Between the bracket of a lifting arm and the cast aluminium frame of its hoist there is a 15 mm gap. This piece fills it.

- Bracket: a flat steel plate, 140 mm wide and 120 mm high.
- Hoist: a flat machined face, 150 mm wide. It reaches well above the bracket, but ends about 40 mm below the bracket's centre.
- Four M10 bolts pass from the bracket into threads in the hoist, 55 mm to each side of the bracket's centre and 30 mm above and below it.
- A 6 mm cable crosses the joint 22 mm to one side of the centre and 20 mm below it. The bracket's hole there is 20 mm, the hoist's 16 mm.
- The hoist weighs about 28 kg. Its rope pulls it toward the bracket with up to 1.8 kN, 130 mm above the bracket's centre.
- Mist and dust; 150 a year.

The rope pulls above the plate, so it presses the joint's upper edge together and loads the lower bolts. This piece itself is only squeezed, and has to be flat and solid. I fill the gap with one 15 mm plate. Separate washers at the bolts would leave the hoist standing on four small spots.

The outline follows the bracket, 140 x 120 mm with 6 mm corners, so nothing sticks out past it. The lowest 20 mm have no hoist face behind them, but all four bolts lie within it. The bolt holes are 11 mm, which gives the M10 bolts room to find their threads. The cable hole is 18 mm, between the 20 and 16 mm of its neighbours, so an offset of up to 1 mm doesn't narrow the cable's way.

6061-T6 is the same family of metal as the hoist and weighs about 0.7 kg, where steel would weigh 2 kg. The plate is laser-cut, drilled and tumbled to take off the burrs, which would otherwise hold the faces apart. Paint protects it from the mist.

The part in CadQuery (millimetres):

```python
"""Hoist foot."""

import cadquery as cq

PLATE_T = 15
STUB_Z = 2590
MOUNT_W = 140
MOUNT_H = 120
MOUNT_BOLTS = [(y, z) for y in (-55, 55) for z in (-30, 30)]
ROPE_Z = 2720
DRUM_PITCH_D = 120
HOIST_Z = ROPE_Z - DRUM_PITCH_D / 2
HOIST_WAY = (-90, 22)
way_d = 18

result = (
    cq.Workplane("XY")
    .rect(MOUNT_W, MOUNT_H)
    .extrude(PLATE_T)
    .edges("|Z")
    .fillet(6)
    .faces(">Z")
    .workplane(origin=(0, 0, PLATE_T))
    .pushPoints(MOUNT_BOLTS)
    .hole(2 * 5.5)
    .faces(">Z")
    .workplane(origin=(0, 0, PLATE_T))
    .pushPoints([(-HOIST_WAY[1], HOIST_Z + HOIST_WAY[0] - STUB_Z)])
    .hole(way_d)
)
```
